- This is the mounting flange and front bearing carrier of a servo motor; 20,000 are needed a year.
- Datum: the flange face on the machine, and the shaft's axis.
- Machine: 90 mm square face, pilot 80 h7 standing 5 mm ahead, four M6 on a 100 mm circle at 45°, put in from behind.
- Bearing: 47 mm outside, 14 mm wide, from 0.5 mm behind the datum. It enters from the front.
- Seal housing: 65.9 mm across, its back 0.2 mm ahead of the datum, four M3 on 59 mm at 45°. An O-ring, 47 × 1.5 mm, seals it.
- Motor frame: joint face 9.5 mm behind, bore 83 mm, four M4 on 95 mm, first at 60° from horizontal seen from the rear. An O-ring, 83 × 1.5 mm, lies in a counterbore in its mouth, 86.8 mm across and 1.2 mm deep, and seals against the bracket.
- The winding starts 17 mm behind.
- Loads: 491 N across at the bearing, 280 N rearward, 7.2 N m about the axis.
- Coolant and wash-down outside.

Ribs, pockets and a hub on a flat plate suit an A380 die casting at 20,000 a year. Turning then makes only what must fit.

The bearing seat runs 14.5 mm deep to a shoulder with a 40 mm bore. That shoulder takes the 280 N over a ring 3.5 mm wide, at 0.6 MPa. At least 3 mm of hub surrounds the bearing, and eight ribs tie the hub to the outer wall.

The spigot is 82.98 mm and 4.5 mm long. The bearing seat lies within 0.02 mm of it, so the rotor runs central in the frame. The recess for the seal housing is 66 mm across, with its floor level with the flange face.

The corners are 7.5 mm thick and cut back behind, which gives the M6 heads a flat seat. The M4 heads sink into pockets 6 mm deep, so they stay below the mounting face.

CAD program (FreeCAD, mm):

```python
"""Front bracket. The origin is on the flange face and the shaft's axis; Z runs rearward and Y is up. A name in _X is a station along Z."""

import FreeCAD as App
import Part
from FreeCAD import Vector
from math import atan2, cos, degrees, radians, sin, sqrt, tan

FLANGE = 90
HALF = FLANGE / 2
STOCK = 0.5  # on cast faces that are machined
DRAFT, CORE_DRAFT = 1, 3
FRAME_PLAY = 0.02
LEAD_IN = 0.4
PITCH = {2.5: 0.45, 3: 0.5, 4: 0.7, 5: 0.8}
CLEAR = {2.5: 2.9, 3: 3.4, 4: 4.5, 6: 6.6}
GLAND_W = 1.9
GLAND_H = 1.2
FRONT_BEARING, FRONT_BEARING_X = (20, 47, 14, 28.6), 0.5  # 6204
FLANGE_T, FLANGE_CORNER_D, FLANGE_STEP = 7.5, 118, 34
MOUNT_PCD = 100
PILOT_D, PILOT_H = 80 - 0.02, 5
FRAME_X = 9.5
TIE_PCD = 95
FRONT_TIE_ANGLE = 60
TIE_POCKET_W, TIE_POCKET_H = 9, 6
RIB_CORE, RIB_CORE_D = (40.8, 22.8), 5  # cored holes in thick places that take no screw
RECESS_D = 66  # its floor is level with the flange face
SHOULDER_D, FRONT_HUB_D, FRONT_FLOOR_X = 40, 54, 3.5
COLLAR_X = FRONT_BEARING_X + FRONT_BEARING[2]
FRONT_HUB_X = COLLAR_X + 2  # the bearing goes in from the front, against this shoulder
RETAINER_PCD, RETAINER_BOSS, RETAINER_BOSS_X = 59, 7.6, 11
SPIGOT_H, ROOM_D, RIB_W = 4.5, 80, 2.5
SEAL_BACK_X = -0.2
FRAME_BORE = 83
FLAT_W, CORNER_FLAT = 56, 44.4  # the hollow corners leave 5.6 round each mounting bolt, for ISO 4762 M6 on an ISO 7092 washer
TAP_DEPTH = {2.5: 5.8, 3: 8.5, 4: 9.2}  # drilled depth of short blind threads

ORIGIN, Z = Vector(0, 0, 0), Vector(0, 0, 1)


def polar(r, angle):
    return r * cos(radians(angle)), r * sin(radians(angle))


def around(shape, count):
    """Copies of a shape, evenly spaced about the Z axis."""
    return [shape.rotated(ORIGIN, Z, i * 360 / count) for i in range(count)]


def section(points):
    """Half section of a round piece, from (radius, z) corners."""
    corners = [Vector(r, 0, z) for r, z in points]
    return Part.Face(Part.makePolygon(corners + corners[:1]))


def turned(points):
    return section(points).revolve(ORIGIN, Z, 360)


def drafted(r, height, draft, base):
    """A round piece that narrows away from its base; a negative height goes down."""
    length = abs(height)
    return Part.makeCone(r, r - length * tan(radians(draft)), length, base, Vector(0, 0, height))


def drafted_loft(outline, z, height, draft):
    """The same for an outline(inset, z)."""
    inset = abs(height) * tan(radians(draft))
    return Part.makeLoft([outline(0, z), outline(inset, z + height)], True, True)


def plate_outline(inset, z):
    """Square with corners on a circle, and a radius of 1 where they meet."""
    h, r, f = HALF - inset, FLANGE_CORNER_D / 2 - inset, 1 - inset
    cx = HALF - 1
    cy = sqrt((FLANGE_CORNER_D / 2 - 1) ** 2 - cx ** 2)
    angle = degrees(atan2(cy, cx))
    dx, dy = polar(f, angle / 2)
    points = [(h, -cy), (h, cy), (cx + dx, cy + dy), polar(r, angle), polar(r, 45),
              polar(r, 90 - angle), (cy + dy, cx + dx), (cy, h)]
    edges = []
    for i in range(4):
        turn = App.Rotation(Z, 90 * i)
        p = [turn.multVec(Vector(x, y, z)) for x, y in points]
        edges += [Part.LineSegment(p[0], p[1]).toShape(), Part.Arc(p[1], p[2], p[3]).toShape(),
                  Part.Arc(p[3], p[4], p[5]).toShape(), Part.Arc(p[5], p[6], p[7]).toShape()]
    return Part.Wire(edges)


def rib_outline(inset, z):
    middle = (FRONT_HUB_D + ROOM_D) / 4
    a = ((ROOM_D - FRONT_HUB_D) / 2 + 2) / 2 - inset
    b = (RIB_W + 0.5) / 2 - inset
    return Part.makePolygon([Vector(middle + x, y, z) for x, y in ((-a, -b), (a, -b), (a, b), (-a, b), (-a, -b))])


def tie_pocket_outline(inset, z):
    x, y = polar(TIE_PCD / 2, FRONT_TIE_ANGLE)
    r, end = (TIE_POCKET_W + 0.5) / 2 - inset, y + 8
    a, b, c, d = Vector(x - r, y, z), Vector(x + r, y, z), Vector(x + r, end, z), Vector(x - r, end, z)
    return Part.Wire([Part.Arc(a, Vector(x, y - r, z), b).toShape(), Part.LineSegment(b, c).toShape(),
                      Part.Arc(c, Vector(x, end + r, z), d).toShape(), Part.LineSegment(d, a).toShape()])


def tapped_hole(d, depth):
    """A blind thread below z = 0, with the point of its drill."""
    core = (d - PITCH[d]) / 2
    return turned([(0, 0), (d / 2, 0), (d / 2, 1.5 * PITCH[d] - depth), (core, 1.5 * PITCH[d] - depth), (core, -depth), (0, -depth - core * tan(radians(20)))])


def spigot(bore, length, x, way):
    """Corners of a bracket's turned spigot on the face at x, from its end to the face."""
    r = (bore - FRAME_PLAY) / 2
    return [(r - LEAD_IN, x + way * length), (r, x + way * (length - LEAD_IN)), (r, x)]


FRONT_SPIGOT = spigot(FRAME_BORE, SPIGOT_H, FRAME_X, 1)


def front_seat():
    """Corners of the front bracket's bore, from the recess: O-ring rebate, bearing seat, shoulder."""
    r, floor = FRONT_BEARING[1] / 2, SEAL_BACK_X + GLAND_H
    return [(r + GLAND_W, 0), (r + GLAND_W, floor), (r + 0.3, floor), (r, floor + 2 * LEAD_IN), (r, COLLAR_X), (SHOULDER_D / 2, COLLAR_X), (SHOULDER_D / 2, FRONT_HUB_X)]


def make_front_bracket(as_cast=False):
    seat_r, rim_r = FRONT_BEARING[1] / 2, FLANGE_CORNER_D / 2 + 1
    plate = drafted_loft(plate_outline, FLANGE_T, -FLANGE_T - STOCK, DRAFT)

    # Pad against the frame, cut back at the corners for the heads of the mounting bolts
    side = [(HALF, FLANGE_STEP), (HALF - 2, FLANGE_STEP), (HALF - 5, FLAT_W / 2 + 0.5), (CORNER_FLAT / cos(radians(45)) - FLAT_W / 2 - 0.5, FLAT_W / 2 + 0.5)]
    corner = side + [(y, x) for x, y in side[::-1]]
    points = [App.Rotation(Z, 90 * i).multVec(Vector(x, y, FLANGE_T)) for i in range(4) for x, y in corner]
    pad = Part.Face(Part.makePolygon(points + points[:1])).extrude(Vector(0, 0, FRAME_X + STOCK - FLANGE_T))
    pad = pad.makeFillet(0.8, [e for e in pad.Edges if e.BoundBox.ZLength > 1])

    # Pilot and spigot
    pilot = drafted(PILOT_D / 2 + 1.5 * STOCK, -PILOT_H - STOCK, 2, ORIGIN)
    pilot = pilot.cut(drafted(RECESS_D / 2 - 1.5 * STOCK, -PILOT_H - STOCK, -2, ORIGIN))
    rear = drafted(FRAME_BORE / 2 + STOCK, SPIGOT_H + STOCK, 2, Vector(0, 0, FRAME_X))
    bracket = plate.fuse([pad, pilot, rear]).removeSplitter()
    room_x = FRAME_X + SPIGOT_H + STOCK
    room = drafted(ROOM_D / 2 - 0.4, FRONT_FLOOR_X - room_x, CORE_DRAFT, Vector(0, 0, room_x))
    room = room.makeFillet(1.5, [e for e in room.Edges if e.BoundBox.ZMax < FRONT_FLOOR_X + 0.1])
    bracket = bracket.cut(room)

    # Bearing hub with the bosses of the retainer screws, and its ribs
    hub_r = FRONT_HUB_D / 2 + 0.3
    hub = drafted(hub_r, FRONT_HUB_X + STOCK - FRONT_FLOOR_X, CORE_DRAFT, Vector(0, 0, FRONT_FLOOR_X))
    bracket = bracket.fuse(hub).removeSplitter()
    bracket = bracket.makeFillet(1, [e for e in bracket.Edges if isinstance(e.Curve, Part.Circle)
                                     and abs(e.Curve.Radius - hub_r) < 0.001 and abs(e.Curve.Center.z - FRONT_FLOOR_X) < 0.001])
    x, y = polar(RETAINER_PCD / 2, 45)
    boss = drafted(RETAINER_BOSS / 2, RETAINER_BOSS_X - FRONT_FLOOR_X, CORE_DRAFT, Vector(x, y, FRONT_FLOOR_X))
    bracket = bracket.fuse(around(boss, 4)).removeSplitter()
    rib = drafted_loft(rib_outline, FRONT_FLOOR_X - 1, FLANGE_T, CORE_DRAFT)
    bracket = bracket.fuse(around(rib, 8)).removeSplitter()
    bracket = bracket.cut(turned([(0, -1), (seat_r - 0.25, -1), (seat_r - 0.8, COLLAR_X - STOCK), (SHOULDER_D / 2 - STOCK, COLLAR_X - STOCK),
                                  (SHOULDER_D / 2 - 0.7, FRONT_HUB_X + 1), (0, FRONT_HUB_X + 1)]))

    # Pockets of the frame screws, open to the sides
    pocket = drafted_loft(tie_pocket_outline, -1, TIE_POCKET_H + 1, CORE_DRAFT + 1)
    bracket = bracket.cut(around(pocket, 4))
    core = drafted(RIB_CORE_D / 2, FRONT_FLOOR_X - FRAME_X, CORE_DRAFT + 1, Vector(*RIB_CORE, FRAME_X + STOCK))
    bracket = bracket.cut(around(core, 4))
    if as_cast:
        return bracket.removeSplitter()

    # Turned from the front: flange face, pilot, recess, O-ring rebate, bearing seat H7
    bracket = bracket.cut(turned([(0, FRONT_HUB_X), *front_seat()[::-1], (RECESS_D / 2, 0), (RECESS_D / 2, 0.3 - PILOT_H), (RECESS_D / 2 + 0.3, -PILOT_H), (PILOT_D / 2 - LEAD_IN, -PILOT_H),
                                  (PILOT_D / 2, LEAD_IN - PILOT_H), (PILOT_D / 2, 0), (rim_r, 0), (rim_r, -PILOT_H - 1), (0, -PILOT_H - 1)]))
    # Turned from the rear: hub's end and spigot
    bracket = bracket.cut(turned([(0, FRONT_HUB_X), (ROOM_D / 2 - 3, FRONT_HUB_X), (ROOM_D / 2 - 3, FRAME_X + SPIGOT_H), *FRONT_SPIGOT, (rim_r, FRAME_X),
                                  (rim_r, FRONT_HUB_X + 1), (0, FRONT_HUB_X + 1)]))
    for pcd, angle, screw in ((MOUNT_PCD, 45, 6), (TIE_PCD, FRONT_TIE_ANGLE, 4)):
        x, y = polar(pcd / 2, angle)
        hole = Part.makeCylinder(CLEAR[screw] / 2, 40, Vector(x, y, -10))
        bracket = bracket.cut(around(hole, 4))
    x, y = polar(RETAINER_PCD / 2, 45)
    thread = tapped_hole(3, TAP_DEPTH[3]).rotated(ORIGIN, Vector(1, 0, 0), 180).translated(Vector(x, y, 0))
    bracket = bracket.cut(around(thread, 4))
    return bracket.removeSplitter()


result = make_front_bracket()
Part.show(result)
```
